Six of these carry a 15 kg mower on the lower runs of its two rubber tracks.

Requirements, with z along the axle from the track's middle, outboard positive:

- Running radius 26 mm, on the flat inner face of the track.
- Guide lugs along the track's middle must pass: 10 mm high and 10 mm wide at the root.
- Two 608 ball bearings (8 × 22 × 7 mm), from z = -14 to -7 and from z = 3 to 10. A spacer 10.0 mm long and 12 mm across sits between their inner rings, and the axle clamps rings and spacer together.
- A fixed cover ends at z = -20. A fixed standoff, 16 mm across, reaches z = -18, and continues at 12 mm across to the bearing.
- Outboard, stay within z = 30.
- Load: 74 N on one roller at worst, which is half the mower's weight; about 330 rpm.
- Mud, water and grit.
- 120,000 a year.

At 120,000 a year the roller is moulded, in PA6 with 30% glass, which is stiff and wears well against grit.

The lugs split it into two tyres. The groove is 12 mm wide, and its floor lies at radius 14.2 mm, so a lug has about 1 mm on each side and 1.8 mm under its tip. Two slides form tyres and groove. The tyres reach z = ±18, 2 mm short of the cover, and six ribs a side tie them to the hub.

Moulded bores aren't round enough for bearings, so the seats are bored afterwards to 21.92 mm. That holds the outer rings with 0.08 mm of press. Between them stands a shoulder with a 20.2 mm bore, which clears the spacer. It is 9.8 mm long, 0.2 mm shorter than the spacer, so the axle's clamping force goes through the inner rings and the spacer and doesn't squeeze the balls sideways.

CAD program (build123d, mm):

```python
"""Roller."""

import math
from build123d import *

THIN = 2.5
DRAFT = 1
GROOVE = 6  # half width of the way for the lugs
ROLLER_R = 26
ROLLER_HALF = 18
ROLLER_SEATS = (-14, 3)
SEAT_FLOAT = 0.2
B608 = (8, 12.5, 22, 7)
ROLLER_RIBS = 6
SEAT_TIGHT = 0.08


def oblong(w, h, r, x=0, y=0):
    return [(x + w / 2, y - h / 2, r), (x + w / 2, y + h / 2, r), (x - w / 2, y + h / 2, r), (x - w / 2, y - h / 2, r)]


def outline(corners, z=0, inset=0):
    """A face through corners (x, y, radius), counter-clockwise, with its sides moved in by inset."""
    points, turns = [Vector(x, y, z) for x, y, _ in corners], []
    for k, (p, (_, _, r)) in enumerate(zip(points, corners)):
        a, b = (p - points[k - 1]).normalized(), (points[(k + 1) % len(points)] - p).normalized()
        p, left = p + Vector(0, 0, 1).cross(a + b) * (inset / (1 + a.dot(b))), math.copysign(1, a.cross(b).Z)
        r, half = r and max(r - left * inset, 0.3), math.radians(a.get_angle(b)) / 2
        turns.append((p - a * r * math.tan(half), p + (b - a).normalized() * r * (1 / math.cos(half) - 1), p + b * r * math.tan(half), r))
    edges = []
    for k, (start, middle, end, r) in enumerate(turns):
        edges += [Edge.make_line(turns[k - 1][2], start)] + ([Edge.make_three_point_arc(start, middle, end)] if r else [])
    return Face(Wire(edges))


def drafted(corners, root, tip, draft=DRAFT, inset=0):
    """A prism that has the outline at root, and narrows toward tip."""
    lean = abs(tip - root) * math.tan(math.radians(draft))
    return Solid.make_loft([outline(corners, root, inset).outer_wire(), outline(corners, tip, inset + lean).outer_wire()], ruled=True)


def profile(points):
    """A half section (r, z) to revolve."""
    return Face(Wire.make_polygon([(r, 0, z) for r, z in points]))


def post(root, tip, d, draft=0.6):
    """A boss or core pin along z that is d across at its tip."""
    lean = abs(tip - root) * math.tan(math.radians(draft))
    return Solid.revolve(profile([(0, root), (d / 2 + lean, root), (d / 2, tip), (0, tip)]), 360, Axis.Z)


def rib(r0, r1, root, tip, t=2):
    """A radial rib on +x."""
    return drafted(oblong(r1 - r0, t, 0, (r0 + r1) / 2), root, tip, 0.6)


def hub_ends(seats, bearing):
    return seats[0] - 1, seats[1] + bearing[3] + 1


def bearing_bore(seats, bearing, ends):
    """Two seats with a shoulder between them, and a lead-in at each end."""
    r, step = (bearing[2] - SEAT_TIGHT) / 2, bearing[2] / 2 - 0.9
    return profile([(0, ends[0] - 1), (r + 0.5, ends[0] - 1), (r + 0.5, ends[0]), (r, ends[0] + 0.8), (r, seats[0] + bearing[3]), (step + 0.15, seats[0] + bearing[3]), (step, 0),
                    (step + 0.15, seats[1] - SEAT_FLOAT), (r, seats[1] - SEAT_FLOAT), (r, ends[1] - 0.8), (r + 0.5, ends[1]), (r + 0.5, ends[1] + 1), (0, ends[1] + 1)])


hub, ends = B608[2] / 2 + 3.2, hub_ends(ROLLER_SEATS, B608)
side = [(hub, 0), (hub, GROOVE - 1), (ROLLER_R - 1, GROOVE), (ROLLER_R, GROOVE + 1), (ROLLER_R, ROLLER_HALF - 1.5), (ROLLER_R - 1.5, ROLLER_HALF), (ROLLER_R - 3.3, ROLLER_HALF), (ROLLER_R - 3.5, GROOVE + THIN), (0, GROOVE + 1.5), (0, 0)]
with BuildPart() as p:
    revolve(profile(side), Axis.Z)
    with PolarLocations(0, ROLLER_RIBS):
        add(rib(hub - 2, ROLLER_R - 2, GROOVE + 1, ends[1] - 0.5))
    mirror(about=Plane.XY)
    add([post(math.copysign(GROOVE, end), end, 2 * hub - 0.6) for end in ends])
    revolve(bearing_bore(ROLLER_SEATS, B608, ends), Axis.Z, mode=Mode.SUBTRACT)

result = p.part
```
